Small plates on the outside of a gear shaping machine carry markings for the operator. One blank has to serve every place.

- Each place is a flat painted face on an iron or aluminium casting, with two M3 threads 28 mm apart on a level or an upright line. The threads are 6 mm deep.
- The closest neighbours sit side by side at a pitch of 44 mm, and one above the other at a pitch of 22 mm.
- The marking needs a clear field at least 20 mm long between the screw heads.
- Hands and rags wipe over the plates, and neat cutting oil reaches them.
- Twelve on each machine, 480 a year.

The closest spacing sets the size. At 38 × 20 mm, plates on a 44 mm pitch stand 6 mm apart and those on a 22 mm pitch 2 mm apart, so one blank fits all twelve places.

It is cut from 1 mm aluminium sheet, which does not rust where the oil is wiped off. At that thickness an M3 × 6 screw still has 5 mm of thread in the casting.

The two 3.4 mm holes are 28 mm apart, 5 mm from the ends. Pan heads of 5.6 mm leave 28 − 5.6 = 22.4 mm between them for the marking. The corners are rounded to 1 mm, so that they do not catch a rag.

The part in build123d (millimetres):

```python
"""Label."""

from functools import cache
from typing import NamedTuple
from build123d import *

LEFT, RIGHT, FRONT, BACK, DOWN, UP = (Vector(v) for v in ((-1, 0, 0), (1, 0, 0), (0, -1, 0), (0, 1, 0), (0, 0, -1), (0, 0, 1)))
ADD = Mode.ADD
CUT = Mode.SUBTRACT
STANDING, HANGING = (Align.CENTER, Align.CENTER, Align.MIN), (Align.CENTER, Align.CENTER, Align.MAX)


def both(half, middle=0):
    return middle - half, middle + half


def grid(us, vs):
    return [(u, v) for u in us for v in vs]


def seat(at, out, across=None):
    """The place of a piece whose z points along out; on a wall its y points up unless across gives its x."""
    if across is None:
        across = RIGHT if abs(Vector(out).Z) > 0.99 else UP.cross(Vector(out))
    return Plane(at, x_dir=across, z_dir=out).location


class Screws(NamedTuple):
    """A set of screws: spots on the joint face at seat, and grip from there to the heads."""
    standard: str
    d: int
    length: int
    seat: Location
    spots: list
    grip: float

    def on(self, frame):
        return [frame.inverse() * self.seat * Pos(u, v) for u, v in self.spots]


CLEAR = {3: 3.4, 4: 4.5, 5: 5.5, 6: 6.6, 8: 9, 10: 11, 12: 13.5, 16: 17.5, 20: 22}
COUNTERBORE = {5: 10, 6: 11, 8: 14, 10: 18, 12: 20, 16: 26, 20: 33}
FACE_Y = -90
HEAD_Y = (FACE_Y - 1, 100)
PAN = "ISO7045"


def label_screws(at, out, across=None):
    return Screws(PAN, 3, 6, seat(at, out, across), grid(both(14), (0,)), 1)


HEAD_LABEL = label_screws((-103, HEAD_Y[0], 1105), FRONT)


def plane_of(axis, at):
    """The plane across an axis; its two coordinates are the other axes in the order x, y, z."""
    return {"x": Plane.YZ.offset(at), "y": Plane.XZ.offset(-at), "z": Plane.XY.offset(at)}[axis]


def pull(sketch, axis, span, mode):
    way = {"x": RIGHT, "y": BACK, "z": UP}[axis]
    extrude(plane_of(axis, min(span)) * sketch, amount=max(span) - min(span), dir=way, mode=mode)


def block(x, y, z, r=0, axis="z", mode=ADD):
    """A block between limits, with radius r on the edges along the axis."""
    span, u, v = {"x": (x, y, z), "y": (y, x, z), "z": (z, x, y)}[axis]
    with BuildSketch() as s:
        with Locations((sum(u) / 2, sum(v) / 2)):
            if r:
                RectangleRounded(abs(u[1] - u[0]), abs(v[1] - v[0]), r)
            else:
                Rectangle(abs(u[1] - u[0]), abs(v[1] - v[0]))
    pull(s.sketch, axis, span, mode)


def clearance(screws, frame=None, sunk=0):
    """Clearance holes for a set of screws in a piece that lies at frame (their seat, if left out)."""
    d, grip = screws.d, screws.grip
    with Locations(*screws.on(screws.seat if frame is None else frame)):
        Cylinder(CLEAR[d] / 2, grip, align=STANDING, mode=CUT)
        with Locations((0, 0, grip)):
            if screws.standard == "ISO10642":
                Cone(d / 2, 1.12 * d, 0.62 * d, align=HANGING, mode=CUT)
            if sunk:
                Cylinder(COUNTERBORE[d] / 2, sunk, align=STANDING, mode=CUT)


@cache
def make_label():
    with BuildPart() as p:
        block(both(19), both(10), (0, 1), 1)
        clearance(HEAD_LABEL)
    return p.part


result = make_label()
```
